Design the idler at the bottom of a belt oil skimmer. It hangs submerged in a coolant tank and turns the steel belt back up.

- Belt: stainless, 25.4 mm wide and 0.05 mm thick, at 3.6 m/min. Bending around the drum may stress it to 300 MPa at most (E = 190,000 MPa).
- The belt must run centred, with 1 to 2 mm free at each edge, and must not climb off.
- Axle: 6 mm, stainless steel, held in a fork with 34 mm between its legs.
- The pulley passes, axle level, through a round opening of 50.8 mm.
- Load: two belt runs of 16 N each, and a sideways knock of 50 N.
- Water-based coolant and mineral oil up to 70 °C; nobody greases it.
- 1,500 a year. There is no budget for moulds.

The belt's stress limit sets the drum: 190,000 x 0.05 / 32 = 297 MPa at 32 mm. The opening sets the rest. Flanges of 38 mm on a width of 33 mm clear it by 0.4 mm at the chamfered corners, and leave 0.5 mm to each leg of the fork.

It is turned from acetal rod, which needs no mould and runs directly on the steel axle, wetted by the liquid. Even 82 N over the bore is only 82 / (6 x 33) = 0.4 MPa. The bore is 6.2 mm, which gives it 0.2 mm of play on the axle. Acetal swells when warm and wet, but that doesn't close the bore: the pulley is free to grow, and its bore grows with it, by 6.2 x 0.00011 x 50 = 0.03 mm from 20 to 70 °C. The same warmth widens the pulley by 33 x 0.00011 x 50 = 0.2 mm, and the fork leaves it 1 mm in all. Whether 0.2 mm of play is enough at 70 °C must be tested.

The flanges stand 28.6 mm apart, so the belt has 1.6 mm at each edge. The middle 8 mm of the drum is cylindrical, and from there the radius falls by 0.15 mm towards each flange. This crown draws the belt to the middle and spares its edges. The flanges' inner faces are bevelled to lead a straying belt back in.

The part in OpenSCAD (millimetres):

```openscad
// Tail pulley.

$fn = 96;

TAIL_DRUM = 32;
TAIL_FLANGE = 38;
TAIL_W = 33;
// the tail drum carries the belt on its middle, and spares its edges
CROWN = 0.15;
CROWN_W = 8;
// between the flanges; their thickness at the rim; chamfers
TRACK_W = 28.6;
RIM = 1.5;
EDGE = 0.3;
TAIL_BORE = 6.2;

half = [
    [TAIL_BORE / 2, TAIL_W / 2 - EDGE],
    [TAIL_BORE / 2 + EDGE, TAIL_W / 2],
    [TAIL_FLANGE / 2 - EDGE, TAIL_W / 2],
    [TAIL_FLANGE / 2, TAIL_W / 2 - EDGE],
    [TAIL_FLANGE / 2, TAIL_W / 2 - RIM],
    [TAIL_DRUM / 2 - CROWN, TRACK_W / 2],
    [TAIL_DRUM / 2, CROWN_W / 2]
];

module pulley() {
    rotate_extrude()
        polygon(concat(
            [for (p = half) [p[0], -p[1]]],
            [for (i = [len(half) - 1 : -1 : 0]) half[i]]
        ));
}

pulley();
```
